This is the front half of a small gimbal camera's housing. Datum: the point where the gimbal's axes cross; the lens looks along -y.

It meets the rear half at y = -4.5, on an outline 25.2 wide and 20.8 high with 5 mm corners. The yoke's inner faces stand at x = ±13 and the camera turns between them. The camera's board, 22.6 x 18.2 x 1 mm, lies half in each housing half. In front of it a lens holder, 8.8 mm square, reaches y = -8 at x = 4.9. The lens there is 7.6 mm across and ends at y = -11.

Two 1.4 mm tapping screws come from behind at (x, z) = (-6, 6.4) and (6, -6.4), with their tips at y = -7.8. A dark trim plate, 1.2 mm thick, covers the face except for an oval round the lens, 14.4 x 9.8 mm, centred at x = 2.7.

Every gram loads the gimbal. Made at 60,000 a year; used outdoors.

Low weight and a clean face call for a thin moulded shell; ABS takes the paint. The walls are 1.2 mm, and the shell is a plain cup open to the rear, so the mould needs no slides.

The outline matches the rear half and leaves 0.4 mm to the yoke on each side. The board's edge enters the cup by 0.5 mm and so lines the halves up.

The face lies at y = -11.2, 0.2 mm ahead of the lens, which protects the glass when the camera is set down on its face. A recess 1.2 mm deep takes the trim plate flush. The oval round the lens is left standing, so it also places the plate. The lens passes through a 7.8 mm hole. A solid oval would be 2.4 mm thick, twice the wall: it would sink in the painted face, and weigh 0.04 g more. The oval is therefore hollowed from behind as far as y = -10, to within 1.2 mm of its edge, which leaves its face 1.2 mm thick. Its rim narrows to 1 mm beside the lens hole.

Two bosses with 1.1 mm pilot holes start at y = -5, directly in front of the board. The screws therefore clamp the board between the halves and hold in 2.8 mm of plastic.

The part in build123d (millimetres):

```python
"""Camera front."""

import math
from itertools import pairwise
from build123d import *

DRAFT = 0.7
CAMERA_HALF, CAMERA_R, CAMERA_SPLIT, CAMERA_FACE, CAMERA_CORNER = 12.6, 10.4, -4.5, -11.2, 5
LENS_X, LENS_D, OVAL, FACEPLATE = 4.9, 7.6, (2.7, 14.4, 9.8), 1.2
CAMERA_SCREWS = [(-6, 6.4), (6, -6.4)]


def lean(height, angle=DRAFT):
    return abs(height) * math.tan(math.radians(angle))


def rect(x0, x1, y0, y1, r=0):
    return [(x0, y0, r), (x1, y0, r), (x1, y1, r), (x0, y1, r)]


def cut(*shapes):
    add(list(shapes), mode=Mode.SUBTRACT)


def contour(corners, z, inset):
    """The lines and arcs round a polygon of (x, y, radius), with every side moved in by inset."""
    points = [Vector(c[0], c[1], z) for c in corners]
    way = math.copysign(1, sum(a.cross(b).Z for a, b in zip(points, points[1:] + points[:1])))
    ends = []
    for k, corner in enumerate(corners):
        come, go = (points[k] - points[k - 1]).normalized(), (points[(k + 1) % len(points)] - points[k]).normalized()
        turn = math.atan2(come.cross(go).Z, come.dot(go))
        inward = Vector(0, 0, way).cross(come + go).normalized()
        tip, bulge = points[k] + inward * (inset / math.cos(turn / 2)), math.copysign(1, turn * way)
        r = max(corner[2] - bulge * inset, 0.1) if len(corner) > 2 and corner[2] else 0
        run = r * math.tan(abs(turn) / 2)
        ends.append((tip - come * run, tip + inward * (bulge * r * (1 / math.cos(turn / 2) - 1)), tip + go * run, r))
    edges = []
    for (start, middle, end, r), following in zip(ends, ends[1:] + ends[:1]):
        if r:
            edges.append(Edge.make_three_point_arc(start, middle, end))
        edges.append(Edge.make_line(end, following[0]))
    return edges


def tapered(corners, *levels, at=Plane.XY):
    """A prism with draft and bevels: the outline, moved in by each level's (z, inset)."""
    rings = [contour(corners, z, inset) for z, inset in levels]
    faces = [Face(Wire(rings[0])), Face(Wire(rings[-1]))]
    for low, high in pairwise(rings):
        for a, b in zip(low, high):
            if a.geom_type == GeomType.LINE:
                faces.append(Face(Wire.make_polygon([a @ 0, a @ 1, b @ 1, b @ 0])))
            elif math.hypot(*tuple(a.arc_center - b.arc_center)[:2]) < 1e-5:
                faces.append(Face.revolve(Edge.make_line(a @ 0, b @ 0), math.degrees(a.length / a.radius), Axis(a.arc_center, (a % 0).cross(a % 0.5))))
            else:
                faces.append(Face.make_surface_from_curves(a, b))
    return Solid(Shell(faces)).transform_shape(at.reverse_transform)


FRONT = Plane.XZ  # a front view (x, z); its levels are -y


def rod(x, y, d, z0, z1, at=Plane.XY):
    return Solid.make_cylinder(d / 2, abs(z1 - z0), Plane(at.from_local_coords((x, y, min(z0, z1))), at.x_dir, at.z_dir))


def boss(x, y, d, small, large, angle=DRAFT, at=Plane.XY):
    """A round post or hole of diameter d at the level small, with draft toward the level large."""
    way = at.z_dir * math.copysign(1, large - small)
    return Solid.make_cone(d / 2, d / 2 + lean(large - small, angle), abs(large - small), Plane(at.from_local_coords((x, y, small)), at.x_dir, way))


def camera_face(inset=0):
    return rect(-CAMERA_HALF + inset, CAMERA_HALF - inset, -CAMERA_R + inset, CAMERA_R - inset, CAMERA_CORNER - inset)


def oval(grow=0):
    x, long, high = OVAL
    return rect(x - long / 2 - grow, x + long / 2 + grow, -high / 2 - grow, high / 2 + grow, high / 2 + grow - 0.05)


face = -CAMERA_FACE
with BuildPart() as shell:
    add(tapered(camera_face(), (-CAMERA_SPLIT, 0), (face - 0.3, 0.15), (face, 0.4), at=FRONT))
    cut(tapered(camera_face(1.2), (-CAMERA_SPLIT, 0), (face - 2 * FACEPLATE, 0.12), at=FRONT))
    cut(tapered(camera_face(1.4), (face - FACEPLATE, 0), (face, 0), at=FRONT) - tapered(oval(), (face - 2, 0), (face + 1, 0), at=FRONT))
    cut(tapered(oval(-1.2), (face - 3, 0), (face - FACEPLATE, lean(3 - FACEPLATE)), at=FRONT))  # hollows the oval from behind, so that its face doesn't sink
    add([boss(x, z, 3, -CAMERA_SPLIT + 0.5, face - 1.8, angle=1.5, at=FRONT) for x, z in CAMERA_SCREWS])
    cut(rod(LENS_X, 0, LENS_D + 0.2, 5, 12, FRONT), *[rod(x, z, 1.1, 4, face - 2 * FACEPLATE, FRONT) for x, z in CAMERA_SCREWS])

result = shell.part
```
